Motor and data cables enter a palletizing robot through a cast box at its foot. The box is open at the top and needs closing.

- Box rim: 176 x 130 mm outside, four M4 threads 154 x 108 apart, centred.
- Between rim and part: a 3 mm foam seal. Spacers at the screws stop it at 2 mm.
- An earth wire with an M4 ring lug must be fixed to the inner side, 56 mm from the middle along the length and 20 mm across.
- IP65, and now and then a boot on top.
- Opened only for service; all sockets are in the box itself.
- 300 pieces a year.

No socket or hinge is asked for, so a flat plate will do. I laser-cut it from 5052-H32, which stands up to water, to the outline of the rim with 10 mm corners. At 300 a year a laser needs no tool.

The thickness, 4.76 mm, comes from two needs. The plate must press the foam evenly between screws 154 mm apart and bear a boot. And it must hold the earth screw's M4 thread directly: 4.76 mm gives nearly seven turns, so no nut or welded stud is needed.

The four screw holes are 4.5 mm. The earth thread goes right through the plate, and that is the weak point for IP65. A 6 mm screw fills most of it, but water still creeps along a dry thread. So the screw is set in thread sealant. This goes into the outer half of the thread, where the screw pushes it away from the lug. The earth contact is made at the lug's face: the thread and a spot 12 mm across round it are masked when the plate is painted, and stay bare. Whoever takes this screw out at a service must seal it afresh. Tightness there has to be tested.

The part in FreeCAD (millimetres):

```python
"""Junction lid."""

import FreeCAD as App
import Part
from FreeCAD import Vector

long, wide = 176, 130
BOX_CORNER = 11
LID_T = 4.76


def corners(long, wide):
    return [Vector(i * long / 2, j * wide / 2, 0) for i in (-1, 1) for j in (-1, 1)]


CLEAR = {3: 3.4, 4: 4.5, 5: 5.5, 6: 6.6, 8: 9, 10: 11, 12: 13.5, 16: 17.5}


def lid_screws(long, wide):
    return corners(long - 2 * BOX_CORNER, wide - 2 * BOX_CORNER)


LID_EARTH = Vector(-56, -20, 0)  # its M4 screw is set in thread sealant; a spot 12 mm across under the lug is kept free of paint


def lid_blank(long, wide):
    blank = Part.makeBox(long, wide, LID_T, Vector(-long / 2, -wide / 2, 0))
    upright = [e for e in blank.Edges if e.BoundBox.ZLength > LID_T / 2]
    blank = blank.makeFillet(10, upright)
    holes = [Part.makeCylinder(CLEAR[4] / 2, LID_T + 2, p - Vector(0, 0, 1)) for p in lid_screws(long, wide)]
    return blank.cut(holes)


lid = lid_blank(long, wide)
lid = lid.cut(Part.makeCylinder(4 / 2, LID_T + 2, LID_EARTH - Vector(0, 0, 1)))

result = lid
Part.show(result)
```
